- Job: tie together the tops of two guide rods and hold the upper ends of the springs that press a robot's driven wheel to the floor.
- Datum: middle of the top face, which lies against a steel plate; z up, y along the row of rods.
- Plate above: M6 countersunk screws come down at y = ±24.
- Rods: Ø12, at y = ±48, tops at z = −12, each tapped M6. They must stay parallel, as ball bushes run on them.
- Springs: Ø28 outside, round the rods, upper ends at z = −22.
- Rubber buffer: Ø30 x 40, M8 stud 12 long, in the middle. The wheel carrier's top, at z = −85, must meet it after rising 15.
- Load: 86 N from each spring at rest, 158 N at full rise; 350 N more on the buffer in a jolt.
- Disinfectant fog; 600 a year.

The buffer fixes the height: the carrier stops at z = −70, and 40 mm of rubber puts the underside at −30. So the bridge is a 30 mm block, 36 x 128 mm, milled from aluminium flat bar, then anodised all over, 10 µm thick, and sealed. Bare metal would be wrong in this fog: disinfectants with chlorine pit aluminium, worst where it touches the steel plate and rods. The anodising narrows the rod sockets by only 0.01 mm, so the model keeps the sizes as milled.

Rod sockets and spring pockets are cut from below in one set-up, since the distance between the rods decides whether the bushes run freely. Each socket is Ø12.1 and 18 mm deep. The Ø29 spring pocket takes the first 8 mm, so 10 mm guide the rod. Above it, a 5 mm web carries the rod's screw, whose head sinks into a pocket 7 mm deep and stays clear of the plate.

The pockets leave 3.5 mm of wall at the sides and 1.5 mm at the ends. That is enough there, because the spring pushes on the pocket's floor and not on its wall.

The M6 and M8 threads are 16 mm deep, which suits aluminium.

The model, in CadQuery:

```python
"""Spring bridge. z = 0 is its underside; the brief's datum, the top face, lies at z = 30.
Sizes are as milled; then it is anodised all over, 0.01 mm thick, and sealed."""

import cadquery as cq

TOP_Z = 247
POST_THREAD = 16
PITCH = {3: 0.5, 4: 0.7, 5: 0.8, 6: 1, 8: 1.25}  # ISO metric coarse
CLEAR = {3: 3.4, 4: 4.5, 5: 5.5, 6: 6.6}
TYRE_D = 170
AXLE_Z = TYRE_D / 2
AXLE_FLAT = 7
BLOCK_W, BLOCK_L, BLOCK_CORNER = 36, 128, 8
GUIDE_Y = 48
TRAVEL = 15
CARRIER_Z, CARRIER_H = AXLE_Z + AXLE_FLAT, 70
BUFFER_H = 40
BRIDGE_Z = CARRIER_Z + CARRIER_H + TRAVEL + BUFFER_H
BRIDGE_H, BRIDGE_SCREW_Y = TOP_Z - BRIDGE_Z, 24
SPRING_POCKET = (29, 8)
ROD_SOCKET = (12.1, 18)
HEAD_POCKET = (11, 7)


def tapped_hole(points, d, depth):
    """A blind thread along -z, drilled three pitches deeper."""
    return points.cboreHole(d - PITCH[d], d, depth, depth + 3 * PITCH[d])


bridge = (
    cq.Workplane("XY")
    .box(BLOCK_W, BLOCK_L, BRIDGE_H, centered=(True, True, False))
    .edges("|Z")
    .fillet(BLOCK_CORNER)
    .faces(">Z")
    .workplane(origin=(0, 0, 0))
    .pushPoints([(0, -GUIDE_Y), (0, GUIDE_Y)])
    .cboreHole(CLEAR[6], *HEAD_POCKET)
    .faces("<Z")
    .workplane(origin=(0, 0, 0))
    .pushPoints([(0, -GUIDE_Y), (0, GUIDE_Y)])
    .cboreHole(ROD_SOCKET[0], *SPRING_POCKET, depth=ROD_SOCKET[1])
)
bridge = tapped_hole(
    bridge.faces(">Z")
    .workplane(origin=(0, 0, 0))
    .pushPoints([(0, -BRIDGE_SCREW_Y), (0, BRIDGE_SCREW_Y)]),
    6,
    POST_THREAD,
)
bridge = tapped_hole(bridge.faces("<Z").workplane(origin=(0, 0, 0)), 8, POST_THREAD)

result = bridge
```
